A robot's torso turns on a crossed roller bearing, 60 × 76 × 8, and this part keeps the bearing's outer ring up in the torso's base. The bearing's underside is flush with the base's, which is z = 0 and has eight M3 threads, 8 mm deep, on an 83.2 mm circle, in ears that reach out to Ø89.6; the inner ring reaches out to Ø65, the pelvis's boss under it is Ø64.5, and the pelvis's deck lies at z = −4 with a trough wall of Ø92 inside standing on it, none of which turns with the base. The worst load is a tilting moment of 170 N m while the robot dances indoors, and 100 a year are needed, one per robot.

Only 4 mm of height is free, so this is a flat ring, 3 mm thick, which leaves 1 mm to the deck. Laser-cut 7075-T6 plate gives that shape directly, and only the countersinks are added afterwards.

The bore of 70 mm covers 3 mm of the outer ring's edge all round. It stays 2.5 mm clear of the inner ring and 2.75 mm clear of the pelvis's boss. The outside is 91 mm, which runs inside the trough with 0.5 mm of gap.

Eight M3 screws share the moment. The bearing loads the ring inside them, at about Ø73, with up to 4 × 170 N m / (8 × 73 mm) = 1,160 N per screw. The ring then levers on the outer rim of the base's ears, so the most loaded screw sees 1,160 N × (89.6 − 73) / (89.6 − 83.2) = 3,010 N. That is too much for an M3 screw of class 8.8, whose proof load is 2,920 N. In class 12.9 it is 4,880 N, of which a countersunk screw carries about 80%, or 3,900 N, so the screws must be of class 12.9. Their heads are countersunk, since raised heads would touch the deck. The countersink takes 1.7 mm of the thickness and leaves 1.3 mm under it.

CAD program (FreeCAD, mm):

```python
"""Waist clamp ring. Holds the waist bearing's outer ring up in the base.

Drawn upside down: z = 0 is the face against the base, and the countersunk face at z = 3 looks down at the deck.
"""

import FreeCAD as App
import Part
from FreeCAD import Vector

CLEAR = {2: 2.2, 2.5: 2.9, 3: 3.4, 4: 4.5, 5: 5.5}
SUNK_HEAD = 2.24  # ISO 10642 head, in diameters
CLAMP_RING_T = 3
WAIST_RING = (70, 91)
WAIST_SCREWS = (83.2, 8, 22.5)


def ring(pcd, count, start=0, z=0):
    return [
        App.Placement(Vector(0, 0, 0), App.Rotation(Vector(0, 0, 1), start + k * 360 / count))
        * App.Placement(Vector(pcd / 2, 0, z), App.Rotation())
        for k in range(count)
    ]


def countersunk(d, depth):
    sink = (SUNK_HEAD * d - CLEAR[d]) / 2
    shank = Part.makeCylinder(CLEAR[d] / 2, depth - sink, Vector(0, 0, -depth))
    head = Part.makeCone(CLEAR[d] / 2, SUNK_HEAD * d / 2, sink, Vector(0, 0, -sink))
    return shank.fuse(head)


part = Part.makeCylinder(WAIST_RING[1] / 2, CLAMP_RING_T)
part = part.cut(Part.makeCylinder(WAIST_RING[0] / 2, CLAMP_RING_T))
screw = countersunk(3, CLAMP_RING_T)
part = part.cut([screw.transformed(place.toMatrix()) for place in ring(*WAIST_SCREWS, CLAMP_RING_T)])

result = part.removeSplitter()
Part.show(result)
```
